Fitters must be able to read the type, the highest pressure and the maker's data on each air cylinder for its whole life. Please design the carrier for that print.

It goes on a flat anodised side face, 79 mm long and 26 high. From the face's lower front corner, two hexagon plugs stand at 11 and 63 mm along, both 21 mm up, and each takes a circle of about 8 mm. Keep clear of them and of the spanner. The underside may be bolted to a machine, so stay 2 mm off the lower edge. The face sees greasy hands, paper dust and 0 to 50 °C. Nothing may stand out by more than 0.5 mm. 3,000 a year.

Self-adhesive polyester film suits this: grease and handling do not soften PET as they do paper, and at 0.1 mm it adds almost nothing to the width. Engraving each body would take machine time.

The plugs leave about 44 mm free between them. A label 26.5 mm long fits there with room for a spanner on either side. At 17 mm high it also stays clear of both long edges of the 26 mm face. The corners have a 1 mm radius, because a square corner is the first place to lift when it is rubbed. The outline is cut on a steel-rule die, a cheap tool for a plain rectangle.

The model, in FreeCAD:

```python
"""Label.

The origin is the middle of its back, which goes 36.5 mm along and 11.5 up from the face's lower front corner.
x runs along the face, y up and z outward.
"""

import FreeCAD as App
import Part
from FreeCAD import Vector

LABEL_L = 26.5
LABEL_H = 17
LABEL_R = 1
LABEL_T = 0.1

label = Part.makeBox(LABEL_L, LABEL_H, LABEL_T, Vector(-LABEL_L / 2, -LABEL_H / 2, 0))
corners = [
    e for e in label.Edges
    if abs(e.Vertexes[0].Z - e.Vertexes[-1].Z) > LABEL_T / 2
]
label = label.makeFillet(LABEL_R, corners)

result = label
Part.show(result)
```
